- Keeps the inlet of an IV filter closed and clean until a nurse connects the supply.
- Datum: the mouth of the inlet, a female luer lock.
- Inlet cone: mouth Ø4.243 to 4.315, 6% taper, more than 7.5 mm deep. The cap must seal in this cone.
- Inlet outside: barrel Ø6.5 at most; two lugs at the mouth, 7.8 across and 1.2 thick, for a two-start thread of pitch 2.5, root 8, crest 7.
- The filter's housing stands 5.55 mm behind the mouth; the cap must not land on it.
- Gloved fingers unscrew it with 100 N mm or less.
- Our moulds form a thread pitch of 0.3 × diameter at most.
- 1,000,000 a year, used once.

Sealing in the cone means a plug with the same 6% taper. Its tip is Ø3.96 and goes 6 mm deep, about 0.02 mm tight. The cap's floor stays 2 mm clear of the mouth, but its lip ends 5.3 mm behind the mouth, only 0.25 mm from the housing. In the widest mouth a tip under 3.96 would let the lip land before the plug is 0.02 mm tight, so the mould must not make the plug thin.

Polypropylene is injection moulded on an unscrewing core. The plug is cored from outside to a wall of about 0.65 mm, since a solid one would sink and lose its cone. The thread's root opens from 8.0 to 8.35, because pitch 2.5 needs at least Ø8.33.

Four ribs, 11.3 mm across, bring 100 N mm down to 9 N at thumb and finger. They also hold the cap while the core unscrews.

CAD program (CadQuery, mm):

```python
"""Inlet cap: Z from its closed end towards the filter.

The inlet's mouth, the brief's datum, is at Z 3.2 when the cap is seated.
INLET_X and CAP_FACE_X are places along the inlet's axis, from the filter's middle.
"""

from math import radians, tan
import cadquery as cq

DRAFT = 1
SLOPE = tan(radians(DRAFT))
EDGE_R = 0.3
TAPER = 0.06
TIP_D = 3.96
SEATED = 6  # at this depth the cones wedge 0.02 tight, which is the seal; 5.05 to 6.25 from the narrowest mouth to the widest
THREAD_D = 8
THREAD_MOUTH_D = 8.35  # the root only clears the lugs; it is drafted out to the least core that forms this pitch
INLET_X = -21.4
CAP_D, CAP_L, CAP_FACE_X = 10.2, 8.5, -16.1
CAP_RIBS, CAP_RIB_R, CAP_RIB_W, CAP_RIB_L = 4, 5.65, 2, 6.5
CAP_END, PLUG_END, PLUG_CORE_D = 1.2, 0.8, (3.15, 2.7)  # the plug is a luer cone, no thinner than TIP_D at its tip
PLUG_L = CAP_L + INLET_X + SEATED - CAP_FACE_X


def male_r(length):
    """Radius of a male cone, so far from its tip."""
    return (TIP_D + TAPER * length) / 2


def make_grip_ribs(profile, count, width):
    """Ribs round Z with that half section, drafted from their wide end."""
    ring = cq.Workplane("XZ").polyline(profile).close().revolve(360, (0, 0, 0), (0, 1, 0))
    bars = (
        cq.Workplane("XY")
        .polarArray(profile[0][0] + 0.5, 0, 360, count)
        .rect(2, width)
        .extrude(max(z for _, z in profile) + 1, taper=DRAFT)
    )
    return ring.intersect(bars)


r, hollow = CAP_D / 2, PLUG_L - PLUG_END
lip, tip = (r - CAP_L * SLOPE, CAP_L), (male_r(0), PLUG_L)
root = [(THREAD_D / 2, CAP_END), (male_r(PLUG_L - CAP_END), CAP_END)]
core = [(0, hollow), (PLUG_CORE_D[1] / 2, hollow), (PLUG_CORE_D[0] / 2, 0)]
cup = cq.Sketch().polygon(
    [(r, 0), lip, (THREAD_MOUTH_D / 2, CAP_L), *root, tip, (0, PLUG_L), *core, (r, 0)]
)
for x, z in (lip, tip, *root, core[1]):
    cup = cup.reset().vertices(cq.selectors.NearestToPointSelector((x, z, 0))).fillet(EDGE_R)
cup = cup.reset()

rib = [(r - 0.5, 0), (CAP_RIB_R, 0), (CAP_RIB_R - CAP_RIB_L * SLOPE, CAP_RIB_L), (r - 0.5, CAP_RIB_L + 1.4)]
cap = (
    cq.Workplane("XZ")
    .placeSketch(cup)
    .revolve(360, (0, 0, 0), (0, 1, 0))
    .union(make_grip_ribs(rib, CAP_RIBS, CAP_RIB_W))
)

result = cap
```
